A small connecting part for a drone's landing leg. The leg hangs between two upright plates, 1.5 mm thick, with their inner faces 22 mm apart. This part joins the inner ends of both plates to the underside of the body's lower plate, also 1.5 mm.

Datum is the body plate's underside, midway between the uprights. The body plate has two 2.7 mm holes, 2.75 mm either side of that point on the line across the gap. Each upright has one 2.7 mm hole, 3 mm below the datum. In a 3 g landing the leg levers the part away from the body with 39 N. Screws go in from above and from both outer sides, and repairers will undo them several times. 4,000 a year, please.

Four screws meet here from three sides, so the question is whether their threads fit without running into each other. A 6 mm square bar, 22 mm long, does it. It fills the gap between the uprights and puts its centreline 3 mm under the body plate, in line with their holes.

Two M2.5 threads run right through, 5.5 mm apart. Each end has an M2.5 thread 5.2 mm deep, which stops 1.8 mm short of the nearer cross thread. M2.5 x 6 screws reach 4.5 mm into the block through a 1.5 mm plate.

The 39 N pull is about 20 N a screw. Aluminium 6061-T6 holds that easily and stands repeated screwing, which threads cut in plastic would not. The section is stock bar, so the work is sawing, facing to length, then drilling and tapping in a jig.

CAD program (FreeCAD, mm):

```python
"""Cheek block. Carries the uprights' inner ends, under the body's lower plate.

The origin is the block's middle, 3 mm under the brief's datum; y runs across the gap, and z is up.
"""

import FreeCAD as App
import Part
from FreeCAD import Vector

M25 = 2.5
TAP_DEPTH = 5.2  # blind M2.5 threads
GAP = 22  # between the uprights' inner faces
BLOCK_A = 6
BLOCK_PITCH = 5.5

block = Part.makeBox(BLOCK_A, GAP, BLOCK_A, Vector(-BLOCK_A / 2, -GAP / 2, -BLOCK_A / 2))
for side in (-1, 1):
    hole = Part.makeCylinder(M25 / 2, BLOCK_A + 2, Vector(0, side * BLOCK_PITCH / 2, -BLOCK_A / 2 - 1))
    tap = Part.makeCylinder(M25 / 2, TAP_DEPTH, Vector(0, side * GAP / 2, 0), Vector(0, -side, 0))
    block = block.cut(hole).cut(tap)

result = block
Part.show(result)
```
